This housing encloses a servo motor's brake and carries the encoder; 20,000 a year. Lengths run rearward from its front joint, Y is up. In front it meets a spigot of 53.92 mm, 2.5 high, and a 3 mm dowel standing out 4 at (-16, 26.3). The brake is 53 mm across to 39.8 deep; its screw heads reach 41.5, its turning hub, 26.6 mm over the corners, 41.7, and a central 16.2 mm clip 42.7. Four M3 screw heads bear 41.5 behind the joint, at (16, 26.3) and its quarter turns. A 10 x 19 x 5 seal starts at 43.5. The encoder, with an 18.92 mm pilot, sits at 50.5 on two M2.5 screws at radius 16.5, 35° and 215°. Its cover, bored 42, seats at 46 on two M3 screws at ±(25.2, 14.5). A 16 x 15 cable block, with an 11 mm nozzle and M2 screws at ±5.6 along and ±5.1 across, straddles the joint at height 29.6. Stay within 66 mm square and leave 9 mm key paths at (±24.75, ±24.75). IP55, up to 125 °C.

The housing must seal, centre three neighbours and leave the corners open for a key. That suits a die casting in A380, machined at its seats and painted.

The outside is a cross with flats 40 mm wide, so the key paths run in its corner channels. Its walls lean in by 0.6° to leave the die. The inside is bored to 54 mm for the spigot and 53.5 mm round the brake, which leaves about 2.8 mm of wall at the flats' rear.

A platform of 41.8 mm, 4.5 high, carries the encoder and centres the cover. It is cored from below to avoid a thick lump. The 19 mm seal bore is 7 mm deep: 5 for the seal, and the rest takes the encoder's pilot, so one bore centres both.

Notches 4.5 mm deep at the rear corners sink the screw heads. The dowel hole is 3.05 mm, a sliding fit. The cable block's seat is milled across the front edge.

The model, in CadQuery:

```python
"""Brake housing."""

import math
import cadquery as cq

FRAME = 60
FLAT_HALF = 20  # half the width of each flat side
BAND_EDGE = 22.8  # where the 45 degree band meets the wall of a corner channel
EDGE_R = 0.9
HOUSING_AT = 110
HOUSING_END = 156
DRAFT = 0.6
STOCK = 0.5  # on machined faces of the castings
SEAM_BEVEL = 0.5
EDGE_BREAK = 0.3  # round the rear face
LEAD_IN = 0.5  # at the mouths of seats and on spigots
TIE = (16, 26.3)  # four tie screws, in a pinwheel
TIE_HOLE = 3.6
TOP_DOWEL = (-TIE[0], TIE[1])
DOWEL_DEPTH = 6
DOWEL_LEAD_IN = 0.3
HOUSING_DOWEL_HOLE = 3.05
TAP_DRILL = {2.5: 2.05, 3: 2.5}
SPIGOT_D = 54
SPIGOT_H = 2.5
PAD_H = 1
HOUSING_LENGTH = HOUSING_END - HOUSING_AT
HOUSING_WALL, HOUSING_BORE, HOUSING_BORED = 3.5, 53.5, 41
NOTCH_DEPTH, NOTCH_R = 4.5, 3.2  # for the heads of the tie screws
PLATFORM_D, PLATFORM_H = 41.8, 4.5  # carries the encoder and centres its cover
DUST_SEAL, DUST_SEAL_AT, DUST_STOP_D = (10, 19, 5), 153.5, 17
ENCODER_CIRCLE_R = 16.5
BASE_SCREW_ANGLES = (35, 215)
BASE_TAPPED = 4.5
EARS = [(25.2, 14.5), (-25.2, -14.5)]
EAR_TAPPED = 5.8
BLOCK, BLOCK_SEAT, BLOCK_SCREW = (16, 15, 4.7), 29.6, (5.6, 5.1)
BLOCK_RECESS = (BLOCK[0] + 0.4, BLOCK[1] + 0.4, 1.5)
NOZZLE_D = 11
NOZZLE_PLAY = 0.2
NOZZLE_HOLE_DEPTH = 7


def polar(r, angle):
    return r * math.cos(math.radians(angle)), r * math.sin(math.radians(angle))


def slope(angle):
    return math.tan(math.radians(angle))


def pinwheel(x, y):
    return [(x, y), (-y, x), (-x, -y), (y, -x)]


def revolved(points):
    """A half section through (radius, z), revolved about the Z axis."""
    return cq.Workplane("XZ").polyline(points).close().revolve(360, (0, 0, 0), (0, 1, 0))


def body_corners():
    quarter = [(FRAME / 2, FLAT_HALF), (BAND_EDGE, FLAT_HALF), (FLAT_HALF, BAND_EDGE), (FLAT_HALF, FRAME / 2)]
    return [pinwheel(*p)[k] for k in range(4) for p in quarter]


def body_casting(length):
    """The drafted outside of a middle section, with a bevel at its front seam."""
    points = body_corners()
    outline = cq.Sketch().polygon(points + points[:1]).vertices().fillet(EDGE_R)
    seam = cq.Workplane("XY", origin=(0, 0, SEAM_BEVEL))
    bevel = seam.placeSketch(outline).extrude(-SEAM_BEVEL, taper=35)
    return seam.placeSketch(outline).extrude(length - SEAM_BEVEL, taper=DRAFT).union(bevel)


def tapped_hole(d, depth):
    """A tapped hole down from z = 0. It runs on at the size of its drill."""
    r, deep = TAP_DRILL[d] / 2, depth + 1
    return revolved([(0, 0), (d / 2, 0), (d / 2, -depth), (r, -depth), (r, -deep), (0, -deep - r * slope(20))])


wall, top, floor = HOUSING_LENGTH - HOUSING_WALL, HOUSING_LENGTH + PLATFORM_H, DUST_SEAL_AT - HOUSING_AT
mouth, platform, seal, stop = HOUSING_BORE / 2 - 0.3, PLATFORM_D / 2, DUST_SEAL[1] / 2, DUST_STOP_D / 2

# Platform, with its cored underside and two screw bosses
housing = body_casting(HOUSING_LENGTH).union(
    revolved([(0, wall), (platform, wall), (platform, top - LEAD_IN), (platform - LEAD_IN, top), (0, top)])
)
cavity = (
    revolved([(0, -STOCK), (mouth, -STOCK), (mouth - wall * slope(1), wall), (0, wall)])
    .faces(">Z")
    .edges()
    .fillet(1.5)
)
hollows = (
    cq.Sketch()
    .circle(PLATFORM_D / 2 - 2.6)
    .circle(DUST_SEAL[1] / 2 + 2.5, mode="s")
    .rect(FRAME, 6, mode="s")
    .vertices()
    .fillet(1.5)
)
cores = (
    cq.Workplane("XY", origin=(0, 0, wall))
    .transformed(rotate=(0, 0, BASE_SCREW_ANGLES[0]))
    .placeSketch(hollows)
    .extrude(top - wall - 3, taper=4)
    .faces(">Z")
    .edges()
    .fillet(0.8)
)
housing = housing.cut(cavity).cut(cores)

# Seat of the dust seal, and the bores
housing = housing.cut(
    revolved([(0, HOUSING_BORED), (stop, HOUSING_BORED), (stop, floor), (seal, floor),
              (seal, top - LEAD_IN), (seal + LEAD_IN, top), (0, top)])
)
housing = housing.cut(
    revolved([(0, 0), (SPIGOT_D / 2 + 0.3, 0), (SPIGOT_D / 2, 0.3), (SPIGOT_D / 2, SPIGOT_H + 0.5),
              (HOUSING_BORE / 2, SPIGOT_H + 1), (HOUSING_BORE / 2, HOUSING_BORED), (0, HOUSING_BORED)])
)

# Dowel hole in the front face
dowel_r = HOUSING_DOWEL_HOLE / 2
dowel_hole = revolved([(0, 0), (dowel_r + DOWEL_LEAD_IN, 0), (dowel_r, DOWEL_LEAD_IN),
                       (dowel_r, DOWEL_DEPTH), (0, DOWEL_DEPTH + dowel_r * slope(20))])
housing = housing.cut(dowel_hole.translate((*TOP_DOWEL, 0)))

# Corner notches for the heads of the tie screws
notch = (
    cq.Workplane("XY")
    .box(4 * NOTCH_R, 4 * NOTCH_R, NOTCH_DEPTH, centered=False)
    .edges("|Z")
    .fillet(NOTCH_R)
    .translate((TIE[0] - NOTCH_R, TIE[1] - NOTCH_R, HOUSING_LENGTH - NOTCH_DEPTH))
)
for k in range(4):
    housing = housing.cut(notch.rotate((0, 0, 0), (0, 0, 1), 90 * k))

rear_face = housing.faces(
    cq.selectors.BoxSelector((-FRAME, -FRAME, HOUSING_LENGTH - 0.01), (FRAME, FRAME, HOUSING_LENGTH + 0.01))
).val()
housing = housing.newObject(rear_face.outerWire().Edges()).chamfer(EDGE_BREAK)

housing = housing.cut(cq.Workplane("XY").pushPoints(pinwheel(*TIE)).circle(TIE_HOLE / 2).extrude(HOUSING_LENGTH))

# The block's seat, the hole for its nozzle and its tapped holes, centred on the front seam
seat = cq.Plane((0, BLOCK_SEAT, 0), (0, 0, 1), (0, 1, 0))
recess = cq.Workplane(seat).rect(*BLOCK_RECESS[:2]).extrude(2 * PAD_H).edges("|Y").fillet(BLOCK_RECESS[2])
nozzle_hole = cq.Workplane(seat).circle((NOZZLE_D + NOZZLE_PLAY) / 2).extrude(-NOZZLE_HOLE_DEPTH)
block_screws = cq.Workplane(seat).rarray(2 * BLOCK_SCREW[0], 2 * BLOCK_SCREW[1], 2, 2).circle(1).extrude(-5)
housing = housing.cut(recess).cut(nozzle_hole).cut(block_screws)

for a in BASE_SCREW_ANGLES:
    housing = housing.cut(tapped_hole(2.5, BASE_TAPPED).translate((*polar(ENCODER_CIRCLE_R, a), top)))
for x, y in EARS:
    housing = housing.cut(tapped_hole(3, EAR_TAPPED).translate((x, y, HOUSING_LENGTH)))

result = housing
```
